A robotic mower's stop button floats in a channel across the deck, and this piece closes one end of the channel and keeps the button from lifting out. Measure from the fixing screw's axis and the channel floor. The channel is 41.6 mm wide at the floor, with 1.5 mm rounded corners there, and its floor ends 11.7 mm outward of the axis, where it drops into a groove 1 to 3 mm lower. The button's end face is 11 mm inward of the axis. From it a tab, 30 mm wide and 2 mm thick, reaches 4.5 mm towards the axis; its underside is 4 mm above the floor at rest and sinks to the floor when pressed. Springs push the tab up with at most 8 N. A 2.9 mm thread-forming screw comes up through the floor, with 6.5 mm of it above. Round it, in a recess 5.4 mm across and 0.8 mm deep, lies an O-ring of 1 mm cord, which this piece must press down to keep rain out of the mower. The pressed button's crown is 22 mm above the floor in the middle of the button and 19.3 mm at this end, and a palm must reach it first. Sun and rain fall on the piece, and water must run out. We need 40,000 a year.

This is a small visible cap that holds a tab down, so it is a hollow ASA moulding with 2 mm walls; ASA stands sunlight.

It is 41 mm long, which leaves 0.3 mm a side in the channel. The feet of its end walls are chamfered by 1.2 mm to clear the channel's rounded corners. The inner face stands about 0.35 mm from the button. A window in that wall is 6 mm high: 4 mm of travel plus the 2 mm tab, so its upper edge is the button's upper stop. It leaves about 2 mm at each side of the tab, and its sides lean 3.5 degrees so that the mould halves can shut on them.

The top slopes from 16.5 mm at the button to about 14.5 mm outside, so even beside the button it lies 2.8 mm under the pressed crown. A cored boss, 6.2 mm across, takes the screw from below, so no fastener shows. Its flat end covers the O-ring's recess and presses the ring. An 18 mm wide notch, 4 mm high, drains the outer wall.

The part in FreeCAD (millimetres):

```python
"""Button cheek."""

import math
import FreeCAD as App
import Part
from FreeCAD import Vector

DRAFT = 0.6
SHUT_OFF = 3.5  # the lean of an edge along which one half of a mould shuts on the other
RIB_COVE = 0.8
STOP_WIDE = 92
STOP_TRAVEL = 4
CHEEK_LONG = 41
CHEEK_CHAMFER = 1.2  # under each end wall, clear of the channel's rounded corner
STOP_FOOT = (15, 8)
CHEEK_SCREW_Y = 57
SMALL = (2.3, 6.2, 3.3)


def slope(degrees):
    return math.tan(math.radians(degrees))


def rect(x0, x1, y0, y1):
    return [(x0, y0), (x1, y0), (x1, y1), (x0, y1)]


def square(size):
    return rect(-size / 2, size / 2, -size / 2, size / 2)


def outline(points, z=0, grow=0):
    """The closed wire through corners (x, y) or (x, y, radius), with every side moved outward by grow."""
    pts = [Vector(p[0], p[1], z) for p in points]
    way = math.copysign(1, sum(a.x * b.y - b.x * a.y for a, b in zip(pts, pts[1:] + pts[:1])))
    runs = []
    for a, b, c, given in zip(pts[-1:] + pts, pts, pts[1:] + pts[:1], points):
        u, v = (b - a).normalize(), (c - b).normalize()
        m, n = Vector(u.y, -u.x, 0) * way, Vector(v.y, -v.x, 0) * way
        tip = b + (m + n) * (grow / (1 + m.dot(n)))
        if len(given) > 2 and given[2]:
            turn = math.acos(u.dot(v))
            r = max(given[2] + grow * math.copysign(1, u.cross(v).z) * way, 0.3)
            back = r * math.tan(turn / 2)
            runs.append([tip - u * back, tip + (v - u).normalize() * (r / math.cos(turn / 2) - r), tip + v * back])
        else:
            runs.append([tip])
    edges = []
    for run, after in zip(runs, runs[1:] + runs[:1]):
        if len(run) == 3:
            edges.append(Part.Arc(*run).toShape())
        edges.append(Part.LineSegment(run[-1], after[0]).toShape())
    return Part.Wire(edges)


def prism(points, z0, z1, draft=0.0, grow=0.0, at=None):
    """An outline from z0 to z1 that narrows upward by draft; its sizes hold at the height at, or at z0."""
    level = z0 if at is None else at
    return Part.makeLoft([outline(points, z, grow - (z - level) * slope(draft)) for z in (z0, z1)], True, True)


def peg(at, d, z0, z1):
    """A round boss or hole that is d across at its free end z1, and widens toward its root z0."""
    root = d / 2 + abs(z1 - z0) * slope(DRAFT)
    return Part.makeCone(root, d / 2, abs(z1 - z0), Vector(*at, z0), Vector(0, 0, z1 - z0))


def pilot(at, screw, z0, z1):
    """A thread-forming screw's hole, with its mouth at z1."""
    return peg(at, screw[0] - 2 * abs(z1 - z0) * slope(DRAFT), z1, z0)


def boss(at, screw, z0, z1):
    """A cored boss for a thread-forming screw, with its mouth at z1."""
    way = math.copysign(1, z1 - z0)
    lead = Part.makeCone(screw[0] / 2, screw[0] / 2 + 0.5, 0.5, Vector(*at, z1 - way * 0.4), Vector(0, 0, way))
    return peg(at, screw[1], z0, z1).cut(pilot(at, screw, z0 - way, z1)).cut(lead)


CHEEK_INNER = STOP_WIDE / 2 + 0.35 - CHEEK_SCREW_Y


def cheek_skin(w):
    side = Part.Face(outline([(CHEEK_INNER - 0.1, -4), (12.6, -4), (8.8, 14.5, 2.5 + w / 2), (CHEEK_INNER + 0.2, 16.5)], grow=-w))
    side.Placement = App.Placement(Vector(-30, 0, 0), App.Rotation(Vector(1, 1, 1), 120))  # x along y, y along z
    ends = prism(square(CHEEK_LONG), -w, 20, DRAFT, grow=-w, at=0)
    return side.extrude(Vector(60, 0, 0)).common(ends).removeSplitter().Solids[0]


def cheek_window():
    """In the inner wall, for the button's tab."""
    return prism(rect(-STOP_FOOT[0] - 2.5, STOP_FOOT[0] + 2.5, -40, -6), -1, STOP_TRAVEL + 2, SHUT_OFF)


cap = cheek_skin(0)
cap = cap.makeChamfer(CHEEK_CHAMFER, [e for e in cap.Edges if abs(e.CenterOfMass.z) < 0.01 and abs(e.CenterOfMass.x) > CHEEK_LONG / 2 - 0.1])
room = cheek_skin(2)
cap = cap.cut(room.makeFillet(RIB_COVE, [e for e in room.Edges if e.CenterOfMass.z > 0]))
cap = cap.fuse(boss((0, 0), SMALL, 14.2, 0)).removeSplitter()
cap = cap.cut(cheek_window())
cap = cap.cut(prism(rect(-9, 9, 7, 14), -1, 4, 1))  # drain

result = cap.removeSplitter()
Part.show(result)
```
